Two satellite antennas stand beside the sprayer's body, each on a 5 mm metal post that leans outward by 27° from upright. This part holds the post at its foot and again at its head; we want one design for both.

Datum is where the post's axis meets the bracket's face on the post's side. At the foot, that face lies against the underside of a 2 mm floor plate whose edge is 7.5 mm inboard of the datum, and the post rises past the edge. The plate has 3.4 mm holes 15 and 23 mm inboard. At the head, a 2 mm disc lies on the opposite face, with 3.4 mm holes 15 and 23 mm outboard. Screws are M3 × 8, from above in both places.

An antenna weighs 45 g, the post is 83 mm between the datums, and landings reach 3 g. Rain and spray. 1,200 a year, four to a machine.

Seen from the side, foot and head are the same shape turned over: a flat bar with a leaning stub. So one bracket serves both, provided that its two faces are parallel and its screw holes go right through. I contour that side view from 6061-T6 plate, face it to 9 mm width and drill it in a jig.

The bar is 27 mm long and 7 mm thick, which gives an M3 × 8 screw about 6 mm of thread under a 2 mm plate. The stub leans 27° and the post's bore runs 12 mm along it, 3 mm of that inside the bar. The bore is 5.2 mm, which leaves a thin glue line round the post, and the wall beside it is 1.9 mm.

The load is only a few newtons, so the length of the glued seat matters more than the section. A fillet of 2.2 mm eases the stub's root and still clears the floor plate's edge.

CAD program (CadQuery, mm):

```python
"""Stand bracket, drawn as at the head: x outboard, z up. z = 0 is the disc's face; the datum is at z = -7."""

import math

import cadquery as cq

GLUE_PLAY = 0.2
STAND_LEAN = 27
POST_D = 5
POST_IN = 3
BRACKET_T, BRACKET_W, BRACKET_L, BRACKET_STUB, BRACKET_SCREWS = 7, 9, 27, 9, (15, 23)

lean = math.radians(STAND_LEAN)
POST_SEAT = cq.Plane(
    origin=(0, 0, -BRACKET_T),
    xDir=(math.cos(lean), 0, -math.sin(lean)),
    normal=(math.sin(lean), 0, math.cos(lean)),
)

stub = (
    cq.Workplane(POST_SEAT)
    .workplane(offset=-BRACKET_STUB)
    .rect(BRACKET_W, BRACKET_W)
    .extrude(3 * BRACKET_STUB)
)
above = cq.Workplane("XY").box(4 * BRACKET_L, 2 * BRACKET_W, BRACKET_L, centered=(True, True, False))
post = (
    cq.Workplane(POST_SEAT)
    .workplane(offset=-BRACKET_STUB)
    .circle((POST_D + GLUE_PLAY) / 2)
    .extrude(POST_IN + BRACKET_STUB)
)
screws = (
    cq.Workplane("XY")
    .pushPoints([(x, 0) for x in BRACKET_SCREWS])
    .circle(1.5)
    .extrude(-BRACKET_T)
)

bracket = (
    cq.Workplane("XY")
    .box(BRACKET_L, BRACKET_W, BRACKET_T, centered=(False, True, False))
    .translate((0, 0, -BRACKET_T))
    .union(stub)
    .cut(above)
    .edges(cq.selectors.NearestToPointSelector((BRACKET_W / 2 / math.cos(lean), 0, -BRACKET_T)))
    .fillet(2.2)
    .cut(post)
    .cut(screws)
)

result = bracket
```
